On a small linear slide, the two ends of a toothed belt meet on top of the ball block and must be held there. The datum is the middle of the block's top, x along the travel. The block is 20 mm wide and has four M3 threads on 16 x 15 mm; a 0.5 mm sheet lies on it. The belt is 6 mm wide with 2 mm pitch, runs on the centreline, and the face between its teeth lies 2.3 mm up. A clamping block, 22 mm wide and reaching from x = -14.5 to 12, presses from above and must return to the same place after service. Rubber buffers of 6 mm diameter stand at y = 14.5, one 0.5 and one 5.5 mm below the datum. They must be met at x = -18 and x = 8. A wall stands at y = 18.3, with screw tips that reach in to y = 17.5, and a cover 3.8 mm up. The drive pulls with 38 N at most, and the belt is tensioned to 14 N. We need 100 a year.

The 0.5 mm sheet and the belt's height leave 1.8 mm for the plate. Fifteen grooves at 2 mm pitch, 1.3 wide and 0.75 deep, take the belt's teeth. Thirteen of them lie under the clamping block, so at least six teeth of each belt end are pressed in. Tension and drive together pull an end with 52 N at most, some 9 N a tooth. Under the grooves 1.05 mm remains. Four 3.4 mm holes pass the screws to the block.

Those holes have play and can't locate anything. So a skirt hangs 9 mm down at y = 10 and lies against the block's side. Above it a fence, 0.8 mm high at y = 11, locates the clamping block across the travel and keeps it square. Along the travel its own 3.4 mm screw holes would let it come back up to 0.4 mm off, so it is pushed against a stop at x = -14.5, as high as the fence and 0.7 mm under the cover. The stop ends at y = -5, 2 mm short of the belt, and stands away from the fence, since a milled corner between the two would hold the clamping block off.

The same screws hold the seat and the sheet, which come loose with the clamping block and have the same play. The sheet carries the flag that gives the drive its zero, and ends with the seat at x = 12. So at each fitting a straight edge is held against both ends, beside the belt, while the screws are tightened. The ball block's own place under them doesn't matter, as the zero isn't taken from it.

The skirt runs from x = -18 to 8 and out to y = 16.8, so its ends meet both buffers and the ball block's end caps are spared.

Skirt, fence, stop and grooves must agree with one another, so the seat is milled from 6061 in two settings, then anodised black.

CAD program (FreeCAD, mm):

```python
"""Belt seat. z = 0 is the plate's underside, 0.5 above the top of the ball block; x and y are the brief's. The riser is the clamping block."""

import math

import FreeCAD as App
import Part
from FreeCAD import Vector

CLEAR = {2: 2.4, 2.5: 2.9, 3: 3.4, 5: 5.5}  # clearance holes
BLOCK_W = 20
BLOCK_HOLES = [(x, y) for x in (-8, 8) for y in (-7.5, 7.5)]
BELT_PITCH = 2
GROOVE_W, GROOVE_DEPTH = 1.3, 0.75  # GT2 groove
RISER_X0 = -14.5
RISER_X1 = 12
RISER_W = 22
RISER_CORNER = 3
SEAT_X0 = -18
SEAT_T = 1.8
SEAT_GROOVE_L = 8
SEAT_GROOVES = (RISER_X1 - SEAT_X0) // BELT_PITCH
SKIRT_X1, SKIRT_Y, SKIRT_H, SKIRT_R, FENCE_H = 8, 16.8, 9, 3, 0.8  # the seat's skirt lies against the block's datum side, and the riser against its fence
STOP_Y = -5  # the stop for the riser's end, as high as the fence, ends 2 short of the belt


def oblong(x0, x1, y0, y1, z0, h):
    return Part.makeBox(x1 - x0, y1 - y0, h, Vector(x0, y0, z0))


def seat_outline():
    y = RISER_W / 2
    points = [
        Vector(SKIRT_X1, y + SKIRT_R, 0),
        Vector(SKIRT_X1, SKIRT_Y, 0),
        Vector(SEAT_X0, SKIRT_Y, 0),
        Vector(SEAT_X0, -y, 0),
        Vector(RISER_X1 - RISER_CORNER, -y, 0),
        Vector(RISER_X1, -y + RISER_CORNER, 0),
        Vector(RISER_X1, y, 0),
        Vector(SKIRT_X1 + SKIRT_R, y, 0),
    ]
    d = SKIRT_R * (1 - math.sqrt(0.5))
    fillet = Part.Arc(points[-1], Vector(SKIRT_X1 + d, y + d, 0), points[0]).toShape()
    return Part.Face(Part.Wire(Part.makePolygon(points).Edges + [fillet]))


def groove(x):
    r = GROOVE_W / 2
    y = SEAT_GROOVE_L / 2 - r
    z = SEAT_T - GROOVE_DEPTH
    a, b = Vector(x + r, -y, z), Vector(x + r, y, z)
    c, d = Vector(x - r, y, z), Vector(x - r, -y, z)
    outline = Part.Wire([
        Part.LineSegment(a, b).toShape(),
        Part.Arc(b, Vector(x, y + r, z), c).toShape(),
        Part.LineSegment(c, d).toShape(),
        Part.Arc(d, Vector(x, -y - r, z), a).toShape(),
    ])
    return Part.Face(outline).extrude(Vector(0, 0, GROOVE_DEPTH))


seat = seat_outline().extrude(Vector(0, 0, SEAT_T))
skirt = oblong(SEAT_X0, SKIRT_X1, BLOCK_W / 2, SKIRT_Y, -SKIRT_H, SKIRT_H)
fence = oblong(SEAT_X0, SKIRT_X1, RISER_W / 2, SKIRT_Y, SEAT_T, FENCE_H)
stop = oblong(SEAT_X0, RISER_X0, -RISER_W / 2, STOP_Y, SEAT_T, FENCE_H)  # stop: it locates the riser along the travel
seat = seat.multiFuse([skirt, fence, stop]).removeSplitter()

holes = [Part.makeCylinder(CLEAR[3] / 2, SEAT_T + 2, Vector(x, y, -1)) for x, y in BLOCK_HOLES]
groove_x0 = (SEAT_X0 + RISER_X1) / 2 - (SEAT_GROOVES - 1) * BELT_PITCH / 2
grooves = [groove(groove_x0 + i * BELT_PITCH) for i in range(SEAT_GROOVES)]
seat = seat.cut(holes + grooves)

result = seat
Part.show(result)
```
